On a mobile target's deck, a 45 mm square steel tube holds a removable 40 mm square post with 2 mm walls, and this part joins that tube to the deck and gives the post its floor. From the tube's axis, the deck offers four M5 threads on 97 mm across by 54 mm fore and aft, whose 12 mm screws also pass through 2 mm of deck. A push on the target brings a moment of 67 N m, forwards or back. Tube and foot are coated together, and liquid must run out of the tube before that. The robot is used indoors; 100 feet a year.

A flat plate is enough: the tube stands on it, and the screws lie outside the tube where a key reaches them. It is laser cut from 4 mm mild steel, which welds to the tube.

At 114 x 76 mm the plate reaches 11 mm past the screws fore and aft. Under a forward push it bears on its front edge, and the rear screws lie 65 mm behind that. They share 67 / 0.065 = 1,030 N, about 515 N each. The 6 mm holes allow for the spread of four threads in folded sheet.

A 20 mm hole in the middle drains the tube before coating. The post's walls stand at least 17 mm from the centre, so they still rest on solid plate. The corners are rounded to 6 mm because hands pass here when the target is changed. That alone would leave the laser-cut edges sharp, so the outline is also broken by 0.4 mm, top and bottom, by tumbling the plate before it is welded.

The part in build123d (millimetres):

```python
"""Socket foot."""

from build123d import *

CLEAR = {3: 3.4, 4: 4.5, 5: 5.5, 6: 6.6}  # clearance holes, ISO 273
PLATE = 4  # thickness
FOOT_SIZE, FOOT_SCREWS = (114, 76), (97, 54)
FOOT_DRAIN = 20
EDGE_BREAK = 0.4  # on the outline, where hands pass; tumbled before welding

with BuildPart() as foot:
    with BuildSketch():
        RectangleRounded(*FOOT_SIZE, 6)
        Circle(FOOT_DRAIN / 2, mode=Mode.SUBTRACT)
        with GridLocations(*FOOT_SCREWS, 2, 2):
            Circle(CLEAR[5] / 2 + 0.25, mode=Mode.SUBTRACT)
    extrude(amount=PLATE)
    fillet([edge for face in foot.faces().filter_by(Axis.Z) for edge in face.outer_wire().edges()], EDGE_BREAK)

result = foot.part
```
